Between a toy's small motor and the rest of its gear train we need a 4:1 step that turns freely on a fixed 2 mm steel pin. Two housing faces 6.9 mm apart limit it endways; measure from the first. The motor's pinion has 8 teeth, module 0.5, 20 degrees, profile shift +0.35, and spans -0.4 to 3.6 mm on a shaft 10 mm away. The part drives a 40-tooth gear of the same module, shift -0.35, which spans 3.6 to 6.7 mm on a shaft 12.5 mm away. The output side has 10 teeth. It runs at 2,250 rpm with 4 mN m, and 9 mN m if the motor stalls, in light grease. Volume is 200,000 a year.

The centres fix the teeth: 10 mm at module 0.5 is 40 teeth in all, so 32 mesh with the motor's 8. Both sets are moulded as one piece in acetal, which runs on a steel pin with little grease and needs no join between wheel and pinion.

The 32 teeth have a shift of -0.35 to match the motor pinion. The 10 teeth have +0.35, which thickens their roots and leaves 1 mm of wall over the 2.1 mm bore. At stall they carry 9/2.5 = 3.6 N on 3.1 mm of face. With a form factor of 0.3 that is 3.6/(3.1 x 0.5 x 0.3) = 8 MPa, low for acetal.

The wheel is 2.5 mm wide and ends 0.9 mm before the 40-tooth gear. The pinion is 4 mm wide and covers that gear's whole face. Overall length is 6.5 mm, leaving 0.4 mm of float. A 1 mm deep dish in the wheel's face evens out the thickness, so it shrinks more evenly.

The model, in build123d:

```python
"""First gear. z runs along its pin, and the first housing face is at z = 2.6."""

from functools import cache
from math import acos, cos, degrees, pi, radians, sin, tan
from build123d import *

MODULE, PRESSURE, SHIFT, BACKLASH = 0.5, 20, 0.35, 0.06
FIRST_TEETH = 32
PINION_TEETH = 10
RUNNING_BORE = 2.1
FIRST_GEAR_X = (2.8, 5.3, 9.3)


def slope(angle):
    return tan(radians(angle))


def polar(radius, angle, centre=(0, 0)):
    return (centre[0] + radius * cos(radians(angle)), centre[1] + radius * sin(radians(angle)))


def post(at, plane, start, end, d, draft=0):
    """A round post or hole at a point of the plane, d across at start and narrowing by the draft."""
    seat = Plane(plane.from_local_coords((*at, start)), x_dir=plane.x_dir, z_dir=plane.z_dir * (1 if end > start else -1))
    length = abs(end - start)
    return Solid.make_cone(d / 2, d / 2 - length * slope(draft), length, seat) if draft else Solid.make_cylinder(d / 2, length, seat)


def turned(profile, at=(0, 0), plane=Plane.XY, seam=0):
    """A body of revolution about the plane's normal. Profile corners are (radius, height); a pair of them is an arc through the first to the second."""
    spot = lambda p: (*polar(p[0], seam, at), p[1])
    edges, last = [], profile[0]
    for step in profile[1:] + profile[:1]:
        curved = isinstance(step[0], tuple)
        edges.append(Edge.make_three_point_arc(spot(last), *map(spot, step)) if curved else Edge.make_line(spot(last), spot(step)))
        last = step[1] if curved else step
    return plane * Solid.revolve(Face(Wire(edges)), 360, Axis((*at, 0), (0, 0, 1)))


def teeth(count, shift, start, end):
    """An involute spur gear with a tooth on +x. Pinions have their tips shortened to keep a land."""
    pitch = MODULE * count / 2
    base, root, tip = pitch * cos(radians(PRESSURE)), pitch + MODULE * (shift - 1.25), pitch + MODULE * (shift + 1) - 0.12 * (count <= PINION_TEETH)
    involute = lambda r: tan(acos(min(base / r, 1))) - acos(min(base / r, 1))
    half = lambda r: degrees((MODULE * (pi / 2 + 2 * shift * slope(PRESSURE)) - BACKLASH) / (2 * pitch) + involute(pitch) - involute(r))
    foot = max(root, base)
    flank, edges = [foot, (foot + tip) / 2, tip], []
    for k in range(count):
        at = 360 * k / count
        for way in (-1, 1):
            edges.append(Edge.make_three_point_arc(*(polar(r, at + way * half(r)) for r in flank)))
            if foot > root:
                edges.append(Edge.make_line(polar(root, at + way * half(foot)), polar(foot, at + way * half(foot))))
        edges.append(Edge.make_line(polar(tip, at - half(tip)), polar(tip, at + half(tip))))
        edges.append(Edge.make_line(polar(root, at + half(foot)), polar(root, at + 360 / count - half(foot))))
    return Solid.extrude(Pos(0, 0, start) * Face(Wire(edges)), (0, 0, end - start))


def disc(d, start, end, draft=0):
    return post((0, 0), Plane.XY, start, end, d, draft)


def dish(inner, outer, face, floor):
    return turned([(inner, face), (inner + 0.1, floor), (outer - 0.1, floor), (outer, face)])


@cache
def make_first_gear():
    start, step, end = FIRST_GEAR_X
    with BuildPart() as gear:
        add([teeth(FIRST_TEETH, -SHIFT, start, step), teeth(PINION_TEETH, SHIFT, step, end)])
        add([disc(RUNNING_BORE, start, end), dish(2.6, 5.8, start, start + 1)], mode=Mode.SUBTRACT)
    return gear.part


result = make_first_gear()
```
